- Fastens 0.76 mm stainless leaf springs to two different sheets of a server rail kit, permanently.
- First sheet: 0.91 mm thick, its outer face flat against a server's side. Nothing may stand proud there.
- Second sheet: 1.21 mm thick, with a sleeve sliding about 0.3 mm above its outer face.
- All holes are 3.2 mm; those in the sheets are countersunk at 90 degrees from the outer face. On the thicker sheet, the countersink is 0.3 mm deeper.
- The closed end lies on the spring, which is hard and must not be cracked.
- Shear: up to 50 N each, two to a spring.
- One type for both places; 1.6 million a year.

The deeper countersink on the thicker sheet leaves the same grip in both places: 0.91 + 0.76 = 1.67 mm. One rivet therefore serves both.

The shank is 3 mm, with a 4.4 mm countersunk head. The cone is 0.7 mm deep, so it stays within the 0.91 mm sheet and ends flush or below the surface.

The tail is hollow, with a 1.8 mm bore, and rolls outward to 4.4 mm over the leaf. Rolling a thin rim takes less force than upsetting a solid end, which spares the hard spring. The bore stops at least 1.07 mm from the head's face. The joint between sheet and spring, at 0.91 mm, thus crosses solid metal: 50 N over 7.1 mm² is about 7 MPa.

C10C steel is soft enough to head cold and then roll. The rivets are zinc plated before they are set.

CAD program (CadQuery, mm):

```python
"""Flush rivet. As set: the countersunk head's face is z = 0, the hollow end is rolled over."""

import cadquery as cq

MEMBER_T = 0.91
LEAF_T = 0.76
RIVET_D = 3
RIVET_HEAD = 4.4
RIVET_GRIP = MEMBER_T + LEAF_T
RIVET_BORE = 1.8
RIVET_FLOOR = [(RIVET_BORE / 2, RIVET_GRIP - 0.3), (0, RIVET_GRIP - 0.6)]

r, h = RIVET_D / 2, RIVET_HEAD / 2
rivet = (
    cq.Workplane("XZ")
    .moveTo(0, 0)
    .lineTo(h, 0)
    .lineTo(r, h - r)
    .lineTo(r, RIVET_GRIP)
    .lineTo(h, RIVET_GRIP)
    .lineTo(h, RIVET_GRIP + 0.7 - 0.6)
    .tangentArcPoint((-0.6, 0.6))
    .lineTo(RIVET_BORE / 2 + 0.5, RIVET_GRIP + 0.7)
    .tangentArcPoint((-0.5, -0.5))
    .polyline(RIVET_FLOOR, includeCurrent=True)
    .close()
    .revolve(360, (0, 0, 0), (0, 1, 0))
)

result = rivet
```
